A delivery robot's front damper hangs by its upper eye between two upright plates, and this is the forward one. Take the robot's centreline, the ground and the front axle as datums. The eye's centre is 168 mm out, 420.5 mm up and on the axle line. This plate's near face stands 30 mm ahead of it. The frame's aluminium side wall is at 140 mm out, and an aluminium shelf has its underside at 444 mm. A steel spacer, 18 mm in diameter, runs from the eye to 40 mm ahead of the axle line and is clamped by the damper's bolt; it must be free to slide through this plate as the bolt is tightened. In a 3 g bump the damper pushes up with 1.65 kN, half of it on this plate. The tyre passes beyond 230 mm. We build 200 a year, for wet and salty use.

If the bolt clamped both plates, any error in their welded spacing would bend them. Here the spacer passes through an 18.3 mm hole and stands 4 mm proud of a 6 mm plate, so the bolt clamps the spacer and this plate only carries load across it.

It is laser-cut 5052, welded to the wall along 48 mm and to the shelf along 76 mm. Ignoring the shelf, 825 N at 28 mm from the wall gives 23 N m, and 23,000 / 2,304 = 10 MPa. The lower outer corner is cut off at a slant, as the load runs to the wall and shelf. About 19 mm of metal still remains between the hole and the slant.

The part in FreeCAD (millimetres):

```python
"""Damper gusset, drawn lying flat: x is out from the robot's centreline, y is up from the ground, and z is only the plate's thickness."""

import math
import FreeCAD as App
import Part
from FreeCAD import Vector

AXLE_Z = 200
ARCH_Z = 450
TUB_HALF = 140
PLATE_T = 6
SHELF_Z = ARCH_Z - PLATE_T
ARM_RISE = 47
ARM_ZS = (AXLE_Z - ARM_RISE, AXLE_Z + ARM_RISE)
DAMPER_LENGTH = 262
FRONT_DAMPER_LENGTH = DAMPER_LENGTH + 6  # drawn further out than the rear one: the basket's load and braking both fall on the front
DAMPER_FOOT_X = 185
DAMPER_LEAN = 17
DAMPER_TOP = Vector(DAMPER_FOOT_X - DAMPER_LEAN, 0, ARM_ZS[0] + math.sqrt(FRONT_DAMPER_LENGTH**2 - DAMPER_LEAN**2))
SPACER_D = 18
SPACER_HOLE = SPACER_D + 0.3  # a long spacer slides in it, so that a damper's bolt bends no plate

corners = [(TUB_HALF, SHELF_Z), (216, SHELF_Z), (216, SHELF_Z - 10), (184, 396), (TUB_HALF, 396)]
outline = Part.makePolygon([Vector(x, y, 0) for x, y in corners + corners[:1]])
plate = Part.Face(outline).extrude(Vector(0, 0, PLATE_T))

# all the outline's corners rounded
plate = plate.makeFillet(2, [e for e in plate.Edges if e.BoundBox.ZLength > PLATE_T / 2])

hole = Part.makeCylinder(SPACER_HOLE / 2, PLATE_T + 2, Vector(DAMPER_TOP.x, DAMPER_TOP.z, -1))

result = plate.cut(hole)
Part.show(result)
```
